- This stem shuts and meters air in a pipette controller. One serves suction, one venting: 100,000 a year.
- Datum: the rubber seat's flat face. "Below" is toward the lever.
- Seat: rigidly backed from 5.1 mm diameter outward. The stem may sink in 0.1 mm. A lip of 2.6 mm bore lies 3.6 to 4 mm below.
- Suction valve only: a second such lip, 11.6 to 12 mm below, must always seal. Dry, the two lips drag on the rod with 1.4 N.
- Guide hole: 3.2 mm, 12.3 to 13.5 mm below.
- Lever finger: 19 mm below at rest. It needs 0.3 mm of play, then lifts the stem 4.7 mm.
- Above: a sleeve of 8.2 mm bore, narrowing slightly, which air must pass. The spring is 6 mm outside and 5 inside, with its far end 13.9 mm up. It gives 3.1 N at 12 mm.
- Flow area should grow smoothly to about 0.6 mm².
- Suction 8 kPa; no grease; 0 to 35 °C.

Shutting and metering are kept apart: a bead closes the valve and a notch in the rod sets the flow. The stem runs without grease, so it is moulded in acetal, which slides dry.

- **Bead.** It is 5.6 mm across with a crest 0.3 mm wide, all on backed rubber. In the suction valve the lips' drag leaves 3.1 - 1.4 = 1.7 N of the spring's force to shut it. That presses it at 1.7 / (17.6 × 0.3) = 0.3 MPa, while 8 kPa lifts with only 0.2 N.
- **Notch.** A V sloping at 12° is barely open under the lip at rest and about 1 mm deep there at full lift: 0.58 × 1² = 0.6 mm². It ends over 2 mm short of the second lip.
- **Rod.** About 3 mm thick, it ends 18.6 mm below the crest, which leaves the finger its 0.3 mm. A tapered tip enters the lips.
- **Head.** Its corners, 7.8 mm across, run in the sleeve, and air passes its flats. A pilot centres the spring.

Rod and bead lie whole in the cavity, and a side blade forms the notch.

The model, in CadQuery:

```python
"""Valve stem. From the crest of its bead, which shuts on the seat. The head's corners run in the sleeve, and the rod never leaves the lips"""

import cadquery as cq

DRAFT = 0.01
PLAY, RUN, ROOT_R = 0.1, 0.15, 0.4  # RUN: a side, where moulded pieces slide or nest
FLANK = 0.58
FINGER_T = 2
FINGER_GAP = 0.3  # to each stem, so that each spring bears on its own seat
ROD_D, TAPER_L, HEAD_D, HEAD_FLATS, HEAD_T, PILOT_H, STEM_CORE_D = 3, 1, 7.8, 6.6, 2, 2.5, 2
BEAD_D, BEAD_SINK = 5.6, 0.1  # the bead under the head shuts the valve, and sweeps under 3 microlitres as it sinks into the seat
NOTCH_Z, NOTCH_L, NOTCH_ANGLE = 3.1, 6, 12  # just open at rest, 0.6 mm2 at full lift
SEAT_Z = 18
SEAT_T = 2
RIDGE_H = 0.5
RIDGE_W = 0.9
SPRING_D = 6
SPRING_WIRE = 0.5
HEAD_Z = SEAT_Z + SEAT_T - BEAD_SINK


def ridge(d, z, way):
    """The outline of a narrow ring with its crest at z, standing up (1) or hanging down (-1), from the inside outward."""
    root = z - way * RIDGE_H
    return ((d - RIDGE_W) / 2, root), (d / 2 - RIDGE_W / 6, z), (d / 2 + RIDGE_W / 6, z), ((d + RIDGE_W) / 2, root)


tip, top, core, pilot = FINGER_T / 2 + FINGER_GAP - HEAD_Z, HEAD_T + PILOT_H, STEM_CORE_D / 2, SPRING_D / 2 - SPRING_WIRE - RUN
end, notch, root = (ROD_D / 2 + DRAFT * (z - tip / 2) for z in (tip + TAPER_L, -NOTCH_Z, RIDGE_H))

stem = (
    cq.Workplane("XZ")
    .polyline([(0, tip), (end - 0.3, tip), (end, tip + TAPER_L), (root, RIDGE_H), *ridge(BEAD_D, 0, -1), (HEAD_D / 2, RIDGE_H), (HEAD_D / 2, HEAD_T),
               (pilot, HEAD_T), (pilot - 2 * PLAY, top), (core + PLAY, top), (core, HEAD_T / 2), (0, HEAD_T / 2)])
    .close()
    .revolve(360, (0, 0, 0), (0, 1, 0))
)
# the corner between the rod and the head
stem = stem.edges(
    cq.selectors.BoxSelector((-ROD_D, -ROD_D, RIDGE_H - 0.1), (ROD_D, ROD_D, RIDGE_H + 0.1), boundingbox=True)
    - cq.selectors.BoxSelector((-BEAD_D, -BEAD_D, RIDGE_H - 0.1), (BEAD_D, BEAD_D, RIDGE_H + 0.1), boundingbox=True)
) if False else stem.edges(
    cq.selectors.BoxSelector((-2, -2, RIDGE_H - 0.1), (2, 2, RIDGE_H + 0.1), boundingbox=True)
)
stem = stem.fillet(ROOT_R)
stem = stem.intersect(cq.Workplane("XY").box(HEAD_FLATS, HEAD_FLATS, 2 * HEAD_Z))  # the air passes the flats

# a V that deepens with the lift meters the air under the seat's lip
vee = (
    cq.Workplane("XY", origin=(notch, 0, -NOTCH_Z))
    .transformed(rotate=(0, NOTCH_ANGLE, 0))
    .polyline([(0, 0), (ROD_D, -FLANK * ROD_D), (ROD_D, FLANK * ROD_D)])
    .close()
    .extrude(-NOTCH_L)
)

result = stem.cut(vee)
```
